Each finger of a robot gripper stands on two parallel bars, so that it stays upright as it closes. The inner bar is a driven crank. This part is the outer, passive one.

What is fixed:
1. Pins 6 mm across at both ends, 112 mm apart.
2. The side plates at both ends leave a gap of 13.3 mm, and the bar swings inside it.
3. The crank runs parallel, its pivots 18 mm inward. It is 12.5 mm wide, with a boss 17.5 mm across round its lower pivot.
4. Swing: from 13.4° outward to 28.8° inward.

Loads: up to 1 kN of compression when gripping at the fingertip. With the gripper on its side, about 2 N m of sideways bending.

It works outdoors in dirt, and sloppy fingers are not acceptable. 120 a year.

Strength is not the problem: 1 kN on a bar this size is about 6 MPa. Play and clearance set the section.

Sideways, the bar should nearly fill the gap. Plate of 12.7 mm leaves 0.3 mm on each side and gives the pins a long bearing, with 1,000 / (6 × 12.7) = 13 MPa on the hole.

The width is limited by the crank. Fully closed, the bar's centre line passes 18 × cos 28.8° = 15.8 mm from the crank's pivot. With the boss taking 8.75 mm, a bar 12.5 wide still clears it by 0.8 mm.

The shape is a plain bar with round ends, laser-cut from 7075-T6, with both holes reamed to keep the fingers parallel. Hard anodising gives the holes a wearing surface.

The model, in CadQuery:

```python
"""Finger link."""

import cadquery as cq

T1_2 = 12.7
LINK_L = 112

result = (
    cq.Workplane("XY", origin=(0, LINK_L / 2, -T1_2 / 2))
    .slot2D(LINK_L + 12.5, 12.5, 90)
    .extrude(T1_2)
    .pushPoints([(0, -LINK_L / 2), (0, LINK_L / 2)])
    .circle(6 / 2)
    .cutThruAll()
)
```
